Four cooling-water hoses enter a machine cabinet at its rear, close to live switchgear. This part encloses their fittings, so that any leak runs to a drain in the floor.

Datum: on the floor's top face, at the inner face of the rear wall, on the centre line of the fittings. Sizes in mm.
- Fittings: x = -60, -20, 20 and 60, 75 up, with 22 mm nuts.
- Drain slots in the floor: within 45 of the centre line and 48 to 110 forward.
- A frame tube, 40 x 40, runs across on the floor against the rear wall.
- The rear wall is fixed up to 115; above that it is a cover that comes off.
- A drip tray 177 wide enters from the front, its underside 268 up, and ends 82 forward of the wall. Its sides reach about 355 up. It hangs on this part by two M4 screws a side, 97 forward and 292 up, and 96 forward and 337 up. With hoses it weighs about 2 kg.
- 100 a year.

This is a three-sided chute closed by the floor and the rear wall, so one sheet bent to a U does it. I take 1.5 mm mild steel, laser cut, welded in place and powder coated, with the seams to the floor and to the fixed part of the rear wall sealed. Higher up, if the walls only butted against the cover, a hard spray could still seep past there. Above the fixed part, their rear edges are therefore cut back 2 mm, and I ask the cover's designer for a strip of soft closed-cell foam tape opposite each, 3 mm thick and 10 mm wide, from the cover's lower edge to 360 mm up.

The U is 181 mm wide outside and so 178 mm inside. A U of 177 mm inside would leave the 177 mm tray no play, and powder coat on four faces takes up another 0.3 mm or so, so the tray would jam. The extra millimetre leaves about 0.7 mm of play after coating, and the screws draw the walls onto the tray. It stands 118 mm forward of the rear wall, which encloses all the drain slots, and rises 360 mm, above the tray's sides.

The front wall stops 260 mm up. The tray passes over that sill with about 8 mm to spare and ends well inside, so water falls into the duct and not down its outside. The rear lower corners are notched round the frame tube with 1 mm of clearance. The fittings drip onto that tube, and through an open gap the water would run along its top and out into the cabinet, so I have both gaps filled with sealant after coating.

The tray's four screw holes are 5.5 mm for M4. That extra millimetre takes up the error of a welded part.

CAD program (CadQuery, mm):

```python
"""Water duct. x runs to the right, y to the rear and z up; the brief's datum lies at (-100, 878, 110)."""

import cadquery as cq

CLEAR = {3: 3.4, 4: 4.5, 5: 5.5, 6: 6.6, 8: 9, 10: 11}  # ISO 273 medium
DESK_D = 880
SKIRT_Z = 100  # lower edge of the skins, top of the castors
TOP_T = 2
SKIN = 1.5
TUBE = 40
PAD_T = 10
REAR_Y = DESK_D - TOP_T
LOW_Z = SKIRT_Z + PAD_T + TUBE / 2
STRIP_TOP = 225  # the rear wall is fixed up to here; above it lies the cover
TAPE_GAP = 2  # closed by 3 mm foam tape on the cover
WATER_X, WATER_Y, WATER_SILL, WATER_TOP = (-190.5, -9.5), 760, 370, 470
DRIP_AT, DRIP_FALL = (sum(WATER_X) / 2, 564, 385), 2  # the tray falls 2 degrees to the duct
DRIP = cq.Location(DRIP_AT, (1, 0, 0), -DRIP_FALL)
DRIP_L = 232
DRIP_SCREWS = [(0, DRIP_L - 16, z) for z in (25, 70)]


def block(x, y, z):
    """A box between two values on each axis."""
    return cq.Workplane("XY", origin=(x[0], y[0], z[0])).box(x[1] - x[0], y[1] - y[0], z[1] - z[0], centered=False)


left, right = WATER_X
height = (SKIRT_Z + PAD_T, WATER_TOP)

# Sheet bent square; the inner radius is one thickness
inside = block((left + SKIN, right - SKIN), (WATER_Y + SKIN, REAR_Y), height).edges("|Z and <Y").fillet(SKIN)
duct = block(WATER_X, (WATER_Y, REAR_Y), height).edges("|Z and <Y").fillet(2 * SKIN).cut(inside)

duct = duct.cut(block(WATER_X, (WATER_Y, WATER_Y + 3 * SKIN), (WATER_SILL, WATER_TOP)))  # the tray passes here
duct = duct.cut(block(WATER_X, (REAR_Y - TUBE - 1, REAR_Y), (SKIRT_Z, LOW_Z + TUBE / 2 + 1)))  # and the cross rail here; the gaps round it are sealed after coating
duct = duct.cut(block(WATER_X, (REAR_Y - TAPE_GAP, REAR_Y), (STRIP_TOP, WATER_TOP)))  # room for the cover's foam tape

# Screw holes of the tray, through both side walls
screws = [(DRIP * cq.Location(p)).toTuple()[0][1:] for p in DRIP_SCREWS]
duct = duct.cut(
    cq.Workplane("YZ", origin=(left, 0, 0)).pushPoints(screws).circle(CLEAR[5] / 2).extrude(right - left)
)

result = duct
```
